- Carries heat from two electronic units to the floor of a sealed control box on a farm carrier. Datum: the centre of a finned heat sink under that floor.
- Floor: aluminium, 4 mm. The sink's M4 screws come up through it at 72 along and 55 across, either side of the datum.
- Computer: 25 W, base 110 x 104 mm, its centre 20 to one side across; M4 screws 63 either side along.
- Radio unit: 4 W, base 100 x 30, its centre 55 to the other side; M4 screws 58 either side along.
- Room: beyond the radio unit, two of the box's corner posts start at 84 along and 74 across. A circuit board starts 100 across on the computer's side.
- The box stays closed against dust and water; vibration. 100 a year.

Both units cool through their bases, so they need one flat piece of metal under them, pressed hard on the floor above the sink. I cut it by laser from 5052 aluminium plate, which conducts well and doesn't rust.

Its outline follows from what stands on it. Across, 144 mm reaches from the computer's outer edge to 2 mm past the radio unit. Along, 160 mm leaves 8 mm outside the sink's screws, and still passes the corner posts.

The thickness, 6.35 mm, is there for the threads. The heat hardly needs it: 25 W through the computer's footprint drops only about 0.1 K. But it gives each of the sink's M4 screws nine turns, and the units' M4 x 8 screws, which pass 3 mm of foot first, seven. The plate then acts as the nut for everything: four screws from below pull sink, floor and plate together, and four from above hold the units. Loose nuts inside a closed box are avoided. All eight screws go in with thread locker, which holds them against vibration. It also seals the sink's four, whose threads run right through into the box.

The part in CadQuery (millimetres):

```python
"""Cold plate. Computer and radio unit lie flat on it. It, the box's floor and the heat sink are bedded in heat-conducting sealant, which has no piece here.
The origin is the middle of the box's underside, with x along and y across; the heat sink's centre lies at y = 90."""

import cadquery as cq

SPREADER_T = 6.35
BOX_WALL = 4
COMPUTER, COMPUTER_Y, RADIO, RADIO_Y = (110, 104, 46), 70, (100, 30, 34), 145
COLD_PLATE = (160, 144, SPREADER_T)
SINK_Y = 90
SINK_SCREW = (72, 55)
BOTH = (-1, 1)

MODULE_HOLES = [(k * (size[0] / 2 + 8), y) for size, y in ((COMPUTER, COMPUTER_Y), (RADIO, RADIO_Y)) for k in BOTH]
SINK_HOLES = [(i * SINK_SCREW[0], SINK_Y + j * SINK_SCREW[1]) for i in BOTH for j in BOTH]

plate = (
    cq.Workplane("XY", origin=(0, SINK_Y, BOX_WALL))
    .box(*COLD_PLATE, centered=(True, True, False))
    .edges("|Z")
    .fillet(5)
    .faces(">Z")
    .workplane(origin=(0, 0, 0))
    .pushPoints(MODULE_HOLES + SINK_HOLES)
    .hole(4)  # M4
)

result = plate
```
